The motor of a camera winder needs a first gear on its plain 2 mm shaft. Distances are in mm along the shaft from the axis of the wheel it drives.
- Wheel: 36-tooth straight bevel in acetal, module 0.5, shift -0.3, shafts at 90 degrees, teeth from 6.3 to 9.
- Reduction 3:1.
- A steel ring, bore 4.1 and 3.2 wide, is centred at 11.0 and clamps the part to the shaft. Its M2 set screw must reach the shaft itself.
- Heads of the motor's screws begin at 13.0.
- Up to 11,000 rpm and 6.8 mN m, starting and braking at every frame.
- Quiet running; 100,000 a year; no gear-cutting machines.

At 11,000 rpm the pitch line runs at up to 3.5 m/s, so I choose moulded nylon against the acetal wheel for quietness. Twelve teeth give the 3:1, with a shift of +0.3 against undercut. They span exactly the wheel's teeth, from 6.3 to 9 mm.

The bore is 1.98 mm, a light press on the shaft. Nylon creeps and would lose that grip, so behind the teeth a 4 mm hub, 3.6 mm long, takes the clamping ring. It ends at 12.6 mm, clear of the motor's screw heads.

One side of the hub has a slot 2.1 mm wide, open at the end. The set screw passes through it to the shaft and also keys the pinion, so the drive doesn't rest on friction in the plastic. The slot stops 0.9 mm short of the teeth. The mould parts at the back of the teeth and is gated on the hub's end, away from the flanks.

The part in CadQuery (millimetres):

```python
"""Bevel pinion."""

import cadquery as cq
from math import acos, atan, cos, hypot, pi, radians, sin, tan

MODULE = 0.5
SHIFT = 0.3
BACKLASH = 0.05
ROOT_FILLET = 0.1
PINION = 12
WHEEL = 36
BEVEL_IN = 6.3
BEVEL_OUT = MODULE * WHEEL / 2
PINION_HUB_D = 4
PINION_HUB = 3.6
RING_W = 3.2


def flank(teeth, shift):
    """One flank of a 20 degree involute tooth that lies along +x, from its filleted root to the tip."""
    angle, pitch = radians(20), MODULE * teeth / 2
    base, root, tip = pitch * cos(angle), pitch + MODULE * (shift - 1.25), pitch + MODULE * (shift + 1)
    half = (pi / 2 + 2 * shift * tan(angle) - BACKLASH / MODULE) / teeth + tan(angle) - angle
    points = []
    for k in range(7):
        r = root + (tip - root) * k / 6
        roll = acos(min(base / r, 1))
        side = half - tan(roll) + roll + (0 if k else ROOT_FILLET / r)
        points.append((r * cos(side), r * sin(side)))
    return points


def tooth(teeth, shift, plane):
    side = flank(teeth, shift)
    other, inner = [(x, -y) for x, y in side], side[0][0] - 0.3
    return (
        cq.Workplane(plane)
        .moveTo(*side[0])
        .spline(side[1:], includeCurrent=True)
        .lineTo(*other[-1])
        .spline(other[-2::-1], includeCurrent=True)
        .lineTo(inner, other[0][1])
        .lineTo(inner, side[0][1])
        .close()
        .val()
    )


def bevel(teeth, mate, shift):
    """A straight bevel gear with its apex at the origin and its body toward -z, left long for trimming."""
    cone, reach = atan(teeth / mate), MODULE * hypot(teeth, mate) / 2
    back = cq.Plane(
        origin=(0, 0, -reach / cos(cone)),
        xDir=(cos(cone), 0, sin(cone)),
        normal=(-sin(cone), 0, cos(cone)),
    )
    wire = tooth(teeth / cos(cone), shift, back)
    one = cq.Workplane(obj=cq.Solid.makeLoft([wire.scale(k) for k in (0.55, 1.15)], True))
    root = cone - atan(MODULE * (1.25 - shift) / reach)
    deep = 1.5 * reach * cos(root)
    gear = (
        cq.Workplane("XZ")
        .polyline([(0, -0.3 * deep), (0, -deep), (deep * tan(root), -deep), (0.3 * deep * tan(root), -0.3 * deep)])
        .close()
        .revolve(360, (0, 0, 0), (0, 1, 0))
    )
    for i in range(teeth):
        gear = gear.union(one.rotate((0, 0, 0), (0, 0, 1), 360 / teeth * i))
    return gear


end = -BEVEL_OUT - PINION_HUB
blank = cq.Workplane("XY", origin=(0, 0, -BEVEL_OUT)).circle(5).extrude(BEVEL_OUT - BEVEL_IN)
hub = cq.Workplane("XY", origin=(0, 0, end)).circle(PINION_HUB_D / 2).extrude(PINION_HUB)
bore = cq.Workplane("XY", origin=(0, 0, end)).circle(1.98 / 2).extrude(-end)
# the set screw keys it in this slot
slot = cq.Workplane("XY", origin=(0, 0, end)).box(
    PINION_HUB_D, 2 * 1.05, RING_W / 2 + 1.1, centered=(False, True, False)
)

result = bevel(PINION, WHEEL, SHIFT).intersect(blank).union(hub).cut(bore).cut(slot)
```
